Under each side of a removable lid in an aircraft's wing runs a stiffener that also holds down the lid's front edge. All distances are from the wing's leading edge. The lid covers 171 to 445 mm and follows a 590 mm chord section. Ahead of it a fixed sill, 3 mm thick, lies under the wing's skin from 146 to 170 mm, with its underside 3.65 mm below the outer surface. A 3 mm bar, bonded under the lid from 420 to 444 mm, carries the two screws that hold the rear. They go into a 4 mm ledge, which lies against the bar's underside from 431 to 455 mm and runs from wall to wall. The bay's walls are 134 mm from the centreline. Suction lifts the lid with 150 N, shared by two stiffeners; 80 are made a year.

The piece is a flat curved strip, so I laser-cut it from 6 mm birch plywood, which bonds well to lid and bar, and varnish it.

It is 12 mm deep and runs from 160 to 428 mm, with its top edge on the lid's inner curve. Half the suction, 75 N spread over 268 mm, bends it with 2.5 N m. On 6 × 12 mm that is 17 MPa, which birch plywood carries.

The front end is cut down to a toe nearly 9 mm deep that reaches 10 mm under the sill, with 0.2 mm of play. The lid slides forward to hook in, with its rear held up until the heel is ahead of the ledge, and its front needs no screws. The rear end is stepped down in the same way and lies 8 mm under the bar, so the pull goes through the bar to the screws.

The part in OpenSCAD (millimetres):

```openscad
// Lid rib. Its toe hooks under the sill and its heel lies under the bar, against 150 N of suction on the lid.
//
// Drawn flat in the wing's (y, z): y forward from the leading edge, so that places aft of it are negative, and z up.

$fn = 96;

SKIN = 0.5;
PLY = 3;
FRAME_PLY = 6;
BOND = 0.1;
CHORD = 590;
WING_UPPER = [[0, 0], [0, 0.055], [0.14, 0.113], [0.35, 0.113], [0.58, 0.113], [0.8, 0.062], [1, 0]];
BAY_FRONT = -170;
BAY_SCREW_Y = -438;
LID_RIB_H = 12;
LID_TOE = 10;
BATTEN_W = 24;

function bezier(points, t) =
    len(points) == 1 ? points[0]
    : bezier([for (k = [0:len(points) - 2]) points[k] + (points[k + 1] - points[k]) * t], t);

// The point of a curve, drawn from its nose aft, whose first coordinate is the given one.
function bezier_at(points, first, low = 1, high = 0, steps = 40) =
    let (middle = (low + high) / 2)
    steps == 0 ? bezier(points, low)
    : bezier(points, middle)[0] < first ? bezier_at(points, first, middle, high, steps - 1)
    : bezier_at(points, first, low, middle, steps - 1);

// Control points in runs of four (a cubic).
function runs(points) = [for (k = [0:3:len(points) - 2]) [for (j = [k:k + 3]) points[j]]];

// Points along the cubics through control points.
function curve(points) = [
    for (run = runs(points)) for (k = [0:$fn - 1]) bezier(run, k / $fn),
    points[len(points) - 1]
];

function reversed(points) = [for (k = [len(points) - 1:-1:0]) points[k]];

function unit(v) = v / norm(v);

// Half a section (y, height), from its nose aft, moved outward.
function grown(points, by) =
    let (
        last = len(points) - 1,
        normals = [for (k = [0:last - 1])
            unit([points[k + 1][1] - points[k][1], points[k][0] - points[k + 1][0]])],
        moves = [
            normals[0],
            for (k = [1:last - 1]) (normals[k - 1] + normals[k]) / (1 + normals[k - 1] * normals[k]),
            [0, 1 / normals[last - 1][1]]
        ]
    )
    [for (k = [0:last]) points[k] + by * moves[k]];

// Half an aerofoil. grow 0 is the inside of its skin, SKIN the outside.
function half_foil(shape, chord, grow = SKIN) =
    grown([for (p = shape) [-SKIN - p[0] * (chord - SKIN), p[1] * (chord - SKIN)]], grow);

function foil_height(points, y) =
    [for (run = runs(points)) if (y >= run[3][0] - 1e-6) bezier_at(run, y)[1]][0];

// A layer under a skin, from its nose to its trailing edge.
module core_band(shape, chord, depth) {
    inside = half_foil(shape, chord, 0);
    polygon(concat(curve(grown(inside, -BOND)), reversed(curve(grown(inside, -BOND - depth)))));
}

// A piece of such a layer between two y.
module core_section(shape, chord, depth, front, rear) {
    intersection() {
        core_band(shape, chord, depth);
        patch([rear, front], [-200, 200]);
    }
}

// A rectangle from two (from, to) ranges.
module patch(x, y) {
    translate([x[0], y[0]]) square([x[1] - x[0], y[1] - y[0]]);
}

// A frame on the centre wing's upper skin, its second axis outward.
module on_wing_top(y) {
    outer = half_foil(WING_UPPER, CHORD);
    translate([y, foil_height(outer, y)])
        rotate(atan(foil_height(outer, y + 0.5) - foil_height(outer, y - 0.5)))
            children();
}

UNDER_BATTEN = -SKIN - 1.5 * BOND - PLY;  // from the upper skin's outside
LID_BAR_Y = [-6, BATTEN_W - 6];

linear_extrude(height = FRAME_PLY, center = true)
    difference() {
        core_section(WING_UPPER, CHORD, LID_RIB_H, BAY_FRONT + LID_TOE, BAY_SCREW_Y + 10);
        on_wing_top(BAY_FRONT + BATTEN_W / 2)
            patch([-BATTEN_W / 2 - 1.5, BATTEN_W], [UNDER_BATTEN - 2 * BOND, 5]);
        on_wing_top(BAY_SCREW_Y)
            patch([LID_BAR_Y[0], LID_BAR_Y[1] + 1], [UNDER_BATTEN - BOND, 5]);
    }
```
